We need 500,000 of these a year: the holders that keep a finger's bellows down on the glove's cloth between its folds.

Measure from the cloth's face under the middle of the holder, x across the finger, y along it, z up. The bellows has a soft, plain neck here, 13.6 mm in diameter, with its axis at z 11. Folds 20 mm across begin at y ±4.3. The bellows is one closed string, so the neck can only enter from the side. Neighbouring fingers leave 11 mm to either side of the axis.

When the finger is fully curled at 140 kPa, the neck lifts away from the cloth with 23 N. The cloth is 2 mm thick and must be clamped to 1.7 mm against an acetal plate below it, 1.3 mm thick, with two 3 mm holes at x ±3.5. Under one holder in five, the last before each fingertip, the 1.5 mm tail of the fingertip's pocket lies between cloth and plate, and the two are clamped to 2.3 mm together. The plate is welded on by ultrasound, and nothing may stick out toward the skin.

The neck enters from the side and pulls upward, which calls for a hook on a single leg, closed over the top. Its 13.4 mm bore wraps the neck by about 267 degrees. The mouth is 9.7 mm, so the neck has to be pinched to go in, and a lip 1 mm high on the saddle keeps it there.

The length is 8 mm, just inside the 8.6 mm between folds. With a 1.7 mm leg, 23 N at 7.4 mm gives 44 MPa in bending and about 46 MPa in all. Acetal bears that; ABS would be at its yield.

The foot is 18.7 mm wide and 2.8 mm high. Two 3.3 mm studs, 0.3 mm oversize for the shear weld, are 3 mm long and end flush with the plate. Over a pocket's tail they end 0.6 mm inside it. That leaves 0.4 mm of full stud in the weld, or 7.5 mm² on the two, which 23 N shears with 3 MPa; the weld bears that. A slot and a round hole run through the foot and leave walls of at least 1 mm, so the injection moulding has no thick lump under the saddle.

The model, in build123d:

```python
"""Clip."""

from math import acos, atan2, cos, hypot, radians, sin, sqrt
from build123d import *

STUD_X = 3.5
AXIS_H = 11  # above the cloth
NECK_R = 6.8
CLIP_L, FOOT_LEG, FOOT_OPEN, FOOT_H = 8, 10, 8.7, 2.8
HOOK_R, HOOK_END, NECK_GRIP = 8.4, 35, 0.1
SADDLE_X, SADDLE_RAMP = 3.4, 2.5  # the lip behind which the neck snaps
CORE_AT, CORE_D = (-6.5, 3.4), 4.4
SLOT_AT, SLOT_W, SLOT_H = (0.7, 2.15), 7.8, 1.9  # cores out a clip's foot under its saddle
STUD_D = 3.3
STUD_L = 3
SEAT_DRAFT = 0.6
LEAD_IN = 0.3
STUDS = [(-STUD_X, 0), (STUD_X, 0)]


def hook(outer):
    """A straight leg rises from the foot's edge and curls over the neck. The soft neck is pinched in from the side, and lies behind the saddle's lip."""
    bore = NECK_R - NECK_GRIP
    leg = atan2(FOOT_H - AXIS_H, -FOOT_LEG) - acos(outer / hypot(FOOT_LEG, AXIS_H - FOOT_H))
    end = radians(HOOK_END)
    with BuildPart() as body:
        with BuildSketch(Plane.XZ):
            with BuildLine():
                rim = ThreePointArc((outer * cos(leg), AXIS_H + outer * sin(leg)), (0, AXIS_H + outer), (outer * cos(end), AXIS_H + outer * sin(end)))
                Polyline(rim @ 1, (0, AXIS_H), (SADDLE_X, AXIS_H - sqrt(bore ** 2 - SADDLE_X ** 2) + LEAD_IN), (SADDLE_X + SADDLE_RAMP, FOOT_H), (FOOT_OPEN, FOOT_H),
                         (FOOT_OPEN, 0), (-FOOT_LEG, 0), (-FOOT_LEG, FOOT_H), rim @ 0)
            make_face()
            with Locations(CORE_AT):
                Circle(CORE_D / 2, mode=Mode.SUBTRACT)
        extrude(amount=CLIP_L / 2, both=True, taper=SEAT_DRAFT)
        with BuildSketch(Plane.XZ):
            with Locations((0, AXIS_H)):
                Circle(bore)
        extrude(amount=CLIP_L / 2, both=True, taper=-SEAT_DRAFT, mode=Mode.SUBTRACT)
    return body.part


def studs(length):
    with BuildPart() as pair:
        with BuildSketch(Plane.XY.offset(LEAD_IN)):
            with Locations(*STUDS):
                Circle(STUD_D / 2)
        extrude(amount=-length - LEAD_IN)
        chamfer(pair.edges().group_by(Axis.Z)[0], LEAD_IN)
    return pair.part


body, pair = hook(HOOK_R), studs(STUD_L)
with BuildPart() as clip:
    add(body)
    add(pair)
    with BuildSketch(Plane.XZ):
        with Locations(SLOT_AT):
            SlotOverall(SLOT_W, SLOT_H)
    extrude(amount=CLIP_L / 2, both=True, taper=-SEAT_DRAFT, mode=Mode.SUBTRACT)

result = clip.part
```
